- Job: carry an electrical feedthrough through the wall of a steel vacuum pot.
- Pot wall: mild steel, 426 mm outside, 6 mm thick, with a radial hole of 18.5 mm. Nothing may stand inside the bore, where a pail passes.
- Feedthrough: G1/4 male thread, 12 mm long below a 19 mm hexagon, with two solder pins 4 mm longer. The pins must end 3 to 8 mm short of the wall's inner face, to leave room for potting.
- Seal under the hexagon: bonded ring 22 mm outside, 1.5 mm thick, which needs a flat face and centring.
- Load: full vacuum inside and 10 N m of tightening.
- Surroundings: 10 to 40 °C, resin vapour inside.
- 300 a year.

The pins reach 16 mm below the hexagon, far more than the 6 mm wall, so the socket has to stand outward. I turn it from S235 bar, which welds to the pot. An 18 mm spigot, 6 mm long, fills the wall and ends flush inside, where it can be welded on the vacuum side. Outside stands a boss 24.5 mm across and 14 mm long.

A spot face 22.5 mm wide and 0.5 mm deep centres the 22 mm seal with 0.25 mm to spare all round. From there to the inner face is 19.5 mm. The seal takes up 1.5 mm, so the pins go in 14.5 mm and end 5 mm short of the inner face. The G1/4 thread runs right through, and the feedthrough engages 10.5 mm of it. The spot face and thread are cut after welding, so that heat can't distort them.

CAD program (OpenSCAD, mm):

```openscad
// Light socket. It stands outward, so that the feedthrough's pins end within the wall.
// z = 0 is the wall's outer face, and z runs into the pot: the inner face is at z = WALL.

$fn = 96;

G14 = 13.16;
WALL = 6;
SOCKET_D = 18;
BREAK = 0.3;
BOSS_D = 24.5;
SPOT_D = 22.5;
SPOT_DEPTH = 0.5;
LIGHT_BOSS = 14;
eps = 0.01;

// Half the section of the solid piece, from (radius, z) corners.
module solid_section() {
    polygon([
        [0, WALL],
        [SOCKET_D / 2 - BREAK, WALL],
        [SOCKET_D / 2, WALL - BREAK],
        [SOCKET_D / 2, 0],
        [BOSS_D / 2, 0],
        [BOSS_D / 2, BREAK - LIGHT_BOSS],
        [BOSS_D / 2 - BREAK, -LIGHT_BOSS],
        [0, -LIGHT_BOSS]
    ]);
}

module socket() {
    difference() {
        rotate_extrude() solid_section();
        translate([0, 0, -LIGHT_BOSS - eps])
            cylinder(d = G14, h = LIGHT_BOSS + WALL + 2 * eps);
        translate([0, 0, -LIGHT_BOSS])
            cylinder(d = SPOT_D, h = 2 * SPOT_DEPTH, center = true);
    }
}

socket();
```
